The rod carries an air cylinder's force from the piston to whatever is screwed on outside. Positions are from its outer end, which stands 5.5 mm clear of the cover when drawn in.

It slides in a 10.02 mm bronze bush and a polyurethane lip seal for a 10 f8 rod. The piston's front face is at 52.2 mm, and its 10 mm seat takes the rod 3.2 mm deeper. An M5 screw enters that end by 6.1 mm. The outer end takes M6 fittings that need 10 mm of full thread. An 8 mm spanner with a 4.3 mm jaw must hold the rod in the 5.5 mm gap while they are tightened.

Loads: 1.3 kN push and 1.4 kN pull at the end stops, and 24 N sideways 45 mm beyond the outer end, which is 90 mm from the bush's middle with the rod out. Air may be damp. Make 3,000 a year.

Damp air and a lip seal call for a surface that neither rusts nor flakes, so the rod is stainless 303, which also turns and taps freely. It is 55.4 mm long, turned and tapped from both ends, then ground to 9.97 mm for the bush and seal.

The side load bends it most at the bush, where the 4.2 mm drilling for the M5 thread hollows it: 24 × 90 / 94 = 23 MPa, so strength doesn't decide the diameter.

The flats are 8 mm across and 4.7 mm long, enough for the 4.3 mm jaw and still inside the 5.5 mm gap. They lie on a neck of 9.8 mm, so their edges stay below the sliding diameter when the rod passes the seal. A 15° ramp leads from the neck to full size.

The M6 hole is tapped 11.5 mm and drilled 14 mm deep, which gives the 10 mm of full thread. The M5 hole is tapped 9 mm deep for the 6.1 mm of screw.

The part in CadQuery (millimetres):

```python
"""Piston rod. Outer end at z = 0."""

from math import radians, tan
import cadquery as cq

STROKE = 30
FRONT_T = 13
LEAD = 0.3                      # lead-in chamfers
DRILL_POINT = 140               # degrees
M5_PITCH, M6_PITCH = 0.8, 1
SPIGOT_L = 2.5
BUMPER_PROUD = 1.2
ROD = 10
ROD_SEAT_DEPTH = 3.2
PISTON_SCREW_D = 5
ROD_D = ROD - 0.03              # f8
ROD_OUT = 5.5                   # beyond the front face, drawn in
NECK_D, NECK_L = 9.8, 4.8       # the flats lie on a neck, so that their edges pass the seal
NECK_RAMP = 15                  # degrees
ROD_FLATS, ROD_FLATS_L = 8, 4.7         # long enough for the 4.3 jaw of a standard spanner
JOINT_BREAK = 0.2               # edges where rod and fitting meet
NOSE_THREAD = 6                 # ISO 21287 tapped rod end M6
NOSE_THREAD_L, NOSE_DEPTH = 11.5, 14    # 10 of full thread
TAIL_THREAD_L, TAIL_DEPTH = 9, 12
PISTON_AT = -(FRONT_T + SPIGOT_L + BUMPER_PROUD + STROKE)
ROD_L = ROD_OUT - PISTON_AT + ROD_SEAT_DEPTH


def half_section(points):
    """Half section of a round piece from (diameter, z) corners, to be revolved about Z."""
    return cq.Workplane("XZ").polyline([(d / 2, z) for d, z in points]).close()


def point_length(d):
    return d / 2 / tan(radians(DRILL_POINT / 2))


def drilling(d, depth, thread, thread_l):
    """What a drill, and after it a countersink and a tap, take from a face at z = 0."""
    return half_section([
        (0, 0), (thread + 2 * LEAD, 0), (thread, -LEAD), (thread, -thread_l), (d, -thread_l),
        (d, -depth), (0, -depth - point_length(d))]).revolve(360, (0, 0, 0), (0, 1, 0))


ramp = (ROD_D - NECK_D) / 2 / tan(radians(NECK_RAMP))
rod = half_section([
    (0, 0), (NECK_D - 2 * JOINT_BREAK, 0), (NECK_D, -JOINT_BREAK), (NECK_D, -NECK_L), (ROD_D, -NECK_L - ramp),
    (ROD_D, LEAD - ROD_L), (ROD_D - 2 * LEAD, -ROD_L), (0, -ROD_L)]).revolve(360, (0, 0, 0), (0, 1, 0))
flats = cq.Workplane("XY").rarray(ROD_FLATS + ROD, 1, 2, 1).rect(ROD, ROD).extrude(-ROD_FLATS_L)
nose = drilling(NOSE_THREAD - M6_PITCH, NOSE_DEPTH, NOSE_THREAD, NOSE_THREAD_L)
tail = (
    drilling(PISTON_SCREW_D - M5_PITCH, TAIL_DEPTH, PISTON_SCREW_D, TAIL_THREAD_L)
    .rotate((0, 0, 0), (1, 0, 0), 180)
    .translate((0, 0, -ROD_L))
)

result = rod.cut(flats).cut(nose).cut(tail)
```
